When a robot's base axis runs away, a stop inside its connector box takes up to 36 kN sideways, 193 mm above the iron base; this piece leads that force from the stop's frame into the base. Measured back from the base axis, the base has four M12 threads at 143 mm, 22 and 66 mm either side of centre, and an M5 earth thread at 162 mm on centre. They lie in a flat pad that begins at 127 mm, is 170 mm wide and ends at a radius of 172 mm. The frame is an upright steel plate, 12 mm thick and 202 mm wide, whose front face stands at 177 mm and whose lower edge is 4 mm above the base; a cable bundle crosses about 35 mm above the base. The yearly need is 200, for indoor use.

The stop's force tips the frame sideways with 36 kN × 0.193 m = 6.9 kN m. A foot 170 mm long spreads this over all four screws. Tilting about its end, the frame pulls with about 27 kN at the farthest screw.

The frame stands 34 mm behind the screw line, so the foot also pries on its front edge, 16 mm ahead of the screws. The farthest screw then sees up to 27 kN × 50 / 16 = 84 kN. An M12 of class 12.9 yields at 84.3 mm² × 1080 MPa = 91 kN and bears this; a lower class doesn't.

The foot bends most at the screw line: 27 kN × 34 mm = 0.92 kN m. There the hole leaves 27.5 mm of the outer 41 mm of its length. In S235, 20 mm thick, this yields fully at 27.5 × 20² / 4 × 225 MPa = 0.62 kN m, a third short. So the bar must be S355, whose 345 MPa gives 0.95 kN m. That leaves no margin, so the foot must be inspected after such a crash. A thicker bar would push the screw heads up towards the cables.

Flat bar 50 × 20 in S355 needs only sawing and drilling, and welds to the frame along its rear face. It has four Ø13.5 holes, and a Ø5.5 hole for the earth screw.

The model, in build123d:

```python
"""Box foot. The origin is on the base axis, 36 below the face that the foot stands on; x points forward, so the foot lies at negative x."""

import math
from collections import namedtuple
from functools import cache
from build123d import *

Metric = namedtuple("Metric", "pitch clear sink head height key")
M = {3: Metric(0.5, 3.4, 6.2, 5.5, 3, 2.5), 4: Metric(0.7, 4.5, 8, 7, 4, 3), 5: Metric(0.8, 5.5, 9.5, 8.5, 5, 4),
     6: Metric(1, 6.6, 11, 10, 6, 5), 8: Metric(1.25, 9, 15, 13, 8, 6), 10: Metric(1.5, 11, 18, 16, 10, 8),
     12: Metric(1.75, 13.5, 20, 18, 12, 10), 16: Metric(2, 18, 30, 24, 16, 14)}
X, Y, Z = Vector(1, 0, 0), Vector(0, 1, 0), Vector(0, 0, 1)
UP = (Align.CENTER, Align.CENTER, Align.MIN)


def aim(origin, z, x=None, spin=0):
    """A place whose z points along z."""
    return Location(Plane(origin, x_dir=x or (Y if abs(z.X) > 0.99 else X), z_dir=z)) * Rot(0, 0, spin)


def lift(place, z):
    return place * Pos(0, 0, z)


def spots(place, points):
    return [place * Pos(u, v, 0) for u, v in points]


def outline(*points):
    """A face from corners (u, v) or (u, v, radius)."""
    flat, path = [Vector(p[0], p[1]) for p in points], []
    for k, p in enumerate(points):
        if len(p) < 3 or not p[2]:
            path.append([flat[k]])
            continue
        a, b = (flat[k - 1] - flat[k]).normalized(), (flat[(k + 1) % len(flat)] - flat[k]).normalized()
        half = math.acos(a.dot(b)) / 2
        run = p[2] / math.tan(half)
        path.append([flat[k] + a * run, flat[k] + (a + b).normalized() * (p[2] / math.sin(half) - p[2]), flat[k] + b * run])
    edges = []
    for here, then in zip(path, path[1:] + path[:1]):
        if len(here) == 3:
            edges.append(Edge.make_three_point_arc(*here))
        if (then[0] - here[-1]).length > 1e-6:
            edges.append(Edge.make_line(here[-1], then[0]))
    face = Face(Wire(edges))
    return face if face.normal_at().Z > 0 else -face


def oblong(u0, u1, v0, v1, radius=0):
    return outline((u0, v0, radius), (u1, v0, radius), (u1, v1, radius), (u0, v1, radius))


def chamfered(profile):
    """A profile of (r, z) or (r, z, chamfer), with its chamfers drawn out."""
    points = []
    for k, p in enumerate(profile):
        for q in (profile[k - 1], profile[(k + 1) % len(profile)]) if len(p) > 2 and p[2] else ():
            part = p[2] / math.dist(p[:2], q[:2])
            points.append((p[0] + (q[0] - p[0]) * part, p[1] + (q[1] - p[1]) * part))
        if len(p) < 3 or not p[2]:
            points.append(tuple(p[:2]))
    return points


def section(profile):
    """Half the section of a round piece, ready to revolve about z."""
    return Plane.XZ * outline(*chamfered(profile))


def spun(profile):
    return Solid.revolve(section(profile), 360, Axis.Z)


Flat = namedtuple("Flat", "name place length width over")
Seat = namedtuple("Seat", "name place d depth cast over lead", defaults=(0, 0, 0))  # with a lead-in it is a fit, H7
Spigot = namedtuple("Spigot", "name place d depth over")
Drill = namedtuple("Drill", "name places d depth over end", defaults=(0, "through"))  # end: through, flat, point (140 degrees), steep (118), reamed
Tap = namedtuple("Tap", "name places d depth through pitch", defaults=(False, 0))
Dimple = namedtuple("Dimple", "name places d pilot depth")  # a 90 degree countersink on a pilot hole
Channel = namedtuple("Channel", "name place circle width depth")  # for an O-ring in a face
Slot = namedtuple("Slot", "name place length width depth")  # along the place's x


def pitch_of(tap):
    return tap.pitch or M[tap.d].pitch


def slot_outline(slot):
    with BuildSketch() as plan:
        SlotOverall(slot.length, slot.width)
    return plan.face()


def machined(features):
    """The metal that these features take away."""
    for f in features:
        if isinstance(f, Flat):
            cuts = [f.place * Solid.extrude(oblong(-f.length / 2, f.length / 2, -f.width / 2, f.width / 2), (0, 0, f.over + 3))]
        elif isinstance(f, Spigot):
            cuts = [f.place * spun([(f.d / 2, -f.depth), (f.d / 2 + 20, -f.depth), (f.d / 2 + 20, f.over), (f.d / 2, f.over)])]
        elif isinstance(f, Channel):
            cuts = [f.place * Solid.revolve(Plane.XZ * oblong((f.circle - f.width) / 2, (f.circle + f.width) / 2, -f.depth, 0.5), 360, Axis.Z)]
        elif isinstance(f, Slot):
            cuts = [lift(f.place, -f.depth) * Solid.extrude(slot_outline(f), (0, 0, f.depth + 0.5))]
        elif isinstance(f, Dimple):
            r, pilot = f.d / 2, f.pilot / 2
            cuts = [place * spun([(0, -f.depth - 0.6 * pilot), (pilot, -f.depth), (pilot, pilot - r), (r + 0.5, 0.5), (0, 0.5)]) for place in f.places]
        elif isinstance(f, Seat):
            r, inner, top = f.d / 2, (f.cast / 2 - 3) * (f.cast > 200), f.over + 0.5
            mouth = [(r, -f.lead), (r + f.lead, 0), (r + f.lead, top)] if f.lead else [(r, top)]
            cuts = [f.place * spun([(inner, -f.depth), (r, -f.depth), *mouth, (inner, top)])]
        else:
            r = f.d / 2
            if isinstance(f, Tap) and not f.through:
                core, floor = r - pitch_of(f) / 2, -f.depth - 3 * pitch_of(f)
                end = [(0, floor - 0.36 * core), (core, floor), (core, -f.depth), (r, -f.depth)]
            elif isinstance(f, Drill) and f.end == "reamed":
                end = [(0, -f.depth - 1 - 0.36 * r), (r - 0.1, -f.depth - 1), (r - 0.1, -f.depth), (r, -f.depth)]
            elif isinstance(f, Drill) and f.end != "through":
                end = [(0, -f.depth - r * {"flat": 0, "point": 0.36, "steep": 0.6}[f.end]), (r, -f.depth)]
            else:
                end = [(0, -f.depth - 0.5), (r, -f.depth - 0.5)]
            top = getattr(f, "over", 0) + 0.5
            tool = spun([*end, (r, top), (0, top)])
            cuts = [place * tool for place in f.places]
        yield cuts


def machine(features):
    for cuts in machined(features):
        add(cuts, mode=Mode.SUBTRACT)


RING_Z = 36
BOX_PAD_X, BOX_PAD_HALF = -127, 85
BOX_FEET, EARTH_AT = [(-143, y) for y in (-66, -22, 22, 66)], (-162, 0)
BOX_FOOT_SIZE = (50, 2 * BOX_PAD_HALF, 20)
BOX_FOOT_X, BOX_FOOT_Z = BOX_PAD_X - BOX_FOOT_SIZE[0], RING_Z + BOX_FOOT_SIZE[2]
EARTH = aim((*EARTH_AT, BOX_FOOT_Z), Z, spin=160)  # one screw earths box and base
BOX_FOOT_HOLES = [Drill("Feet", spots(Pos(0, 0, BOX_FOOT_Z), BOX_FEET), M[12].clear, BOX_FOOT_SIZE[2]), Drill("Earth", [EARTH], M[5].clear, BOX_FOOT_SIZE[2])]


@cache
def make_box_foot():
    with BuildPart() as foot:
        with Locations(((BOX_FOOT_X + BOX_PAD_X) / 2, 0, RING_Z)):
            Box(*BOX_FOOT_SIZE, align=UP)
        machine(BOX_FOOT_HOLES)
    return foot.part


result = make_box_foot()
```
